The seal of an electronics cabinet that rides on an outdoor rover.
- The cabinet's opening is an edge of 2 mm sheet, 300 x 500.7 mm outside
- The door is a shallow tray with a flat inside face of 301 x 502 mm; beyond the bends, the inside of its rim stands 2 mm farther out all round; the seal stays on the door
- Shut, door face and cabinet edge are 4 mm apart
- A latch nut reaches 121 mm sideways from the door's centre
- Keeps out rain and dust; must spring back after years of opening, in sun and cold
- The latch is turned by hand, so closing must be light
- 10 a year

Only a soft seal can close on a thin sheet edge with a hand latch, so I choose closed-cell EPDM foam. It sheds water and stands weather.

The gap is 4 mm. Foam of 6 mm is then squeezed by a third, which takes up small errors in the bent door without a heavy push.

The frame fills the door's flat face, 301 x 502 mm. The tray's rim stands 2 mm clear of it, so strips 2 mm thick between rim and foam centre it on all four sides for gluing, and then come out. Pushed against the rim on one side, the foam would cover only 0.5 mm of the cabinet's 2 mm edge on the other. The cabinet's edge meets it 0.5 to 2.7 mm from the outside. I make the band 12 mm wide to give it a good glue area and let the edge wander inward; its inner side stays 17 mm clear of the latch nut.

It is laser-cut in one piece, so no corner has a joint to leak, and ten a year need no cutting die.

The part in CadQuery (millimetres):

```python
"""Door gasket."""

import math
import cadquery as cq

CABINET_W = 300
CABINET_T = 2
CABINET_KNEE, CABINET_SLOPE, CABINET_ANGLE = 468, 50, 55
DOOR_GAP = 2.5
GASKET_T = 6
GASKET_W = 12
CABINET_H = CABINET_KNEE + 2 * CABINET_T * (1 + math.sin(math.radians(CABINET_ANGLE)) - math.cos(math.radians(90 - CABINET_ANGLE))) + CABINET_SLOPE * math.cos(math.radians(CABINET_ANGLE))
DOOR_FLAT = (CABINET_W + 2 * (DOOR_GAP - CABINET_T), round(CABINET_H) + 2 * (DOOR_GAP - CABINET_T))
size = DOOR_FLAT
width = GASKET_W
t = GASKET_T
r = 0.5

frame = (
    cq.Workplane("XY")
    .rect(*size)
    .rect(size[0] - 2 * width, size[1] - 2 * width)
    .extrude(t)
    .edges("|Z")
    .fillet(r)
)

result = frame
```
